For the screen housing of an outdoor kiosk, 200 a year, we need the wall that runs round it between a front sheet and a rear frame, both 394 x 345 mm with R22 corners and 80 apart outside. It stands on a neck 276 mm wide and 60 deep, and from the bottom's centre it meets the neck's M6 studs at 115 to each side, 18 to front and rear, and an M25 cable gland 55 to the left, with a 4 mm plate inside to spread their load. The plate covers the flat bottom, 350 x 77 mm, but for a notch in the middle of each end, 15 wide and 17.5 deep. A push of 200 N at the top puts 69 N m into this joint, and water that gets past the louvres behind must leave again.

The outline asks for four large, even corners and no visible joint. I laser cut a strip of 1.5 mm DC01, 77 mm wide and about 1.44 m long, and roll its corners to R22. The ends meet in the middle of the underside with a 0.2 mm root gap. The neck hides most of the weld there, which lies 42 mm from the gland's hole.

Under 69 N m, two studs pull with about 0.8 kN each. The inner plate takes that, so the rim needs only clearance holes of 6.6 mm and no thicker sheet. The gland's hole is 25.5 mm.

Water collects on the plate over the flat bottom and runs off into its end notches. Two 5 mm drains stand there, 165 mm to each side, 27 mm outside the neck, so they drip past it and not into its joint.

The part in FreeCAD (millimetres):

```python
"""Head rim, drawn round its own centre: the underside is at z = -172.5, and the front faces -y."""

import FreeCAD as App
import Part
from FreeCAD import Vector

SKIN = 1.5
SEAM = 0.2  # root gap where a rolled band closes on itself
CLEAR = {3: 3.4, 4: 4.5, 5: 5.5, 6: 6.6, 8: 9}  # ISO 273 clearance holes
DRAIN_D = 5
NECK_BOLT_X = 115
NECK_BOLT_Y = 18
NECK_DUCT_X = -55
HEAD_GLAND_HOLE, HEAD_DRAIN_X = 25.5, 165  # M25 x 1.5; the drains lie beside the neck
HEAD_W, HEAD_D, HEAD_H, HEAD_R = 394, 80, 345, 22
UP = Vector(0, 0, 1)


def both(half, middle=0):
    return middle - half, middle + half


def grid(us, vs):
    return [(u, v) for u in us for v in vs]


def bore(shape, d, length, way, points):
    return shape.cut([Part.makeCylinder(d / 2, length, Vector(*p), way) for p in points])


def block(w, d, h, r):
    """A centred block, with its four edges along y rounded."""
    box = Part.makeBox(w, d, h, Vector(-w / 2, -d / 2, -h / 2))
    return box.makeFillet(r, [e for e in box.Edges if abs(e.CenterOfMass.y) < 0.001])


def band(w, d, h, r):
    """A strip rolled round four corners, with its seam at the bottom."""
    outside = block(w, d, h, r)
    inside = block(w - 2 * SKIN, d, h - 2 * SKIN, r - SKIN)
    seam = Part.makeBox(SEAM, d, 2 * SKIN, Vector(-SEAM / 2, -d / 2, -h / 2 - SKIN / 2))
    return outside.cut(inside).cut(seam)


NECK_BOLTS = grid(both(NECK_BOLT_X), both(NECK_BOLT_Y))

part = band(HEAD_W, HEAD_D - 2 * SKIN, HEAD_H, HEAD_R)
part = bore(part, CLEAR[6], SKIN, UP, [(x, y, -HEAD_H / 2) for x, y in NECK_BOLTS])
part = bore(part, HEAD_GLAND_HOLE, SKIN, UP, [(NECK_DUCT_X, 0, -HEAD_H / 2)])
part = bore(part, DRAIN_D, SKIN, UP, [(x, 0, -HEAD_H / 2) for x in both(HEAD_DRAIN_X)])

result = part.removeSplitter()
Part.show(result)
```
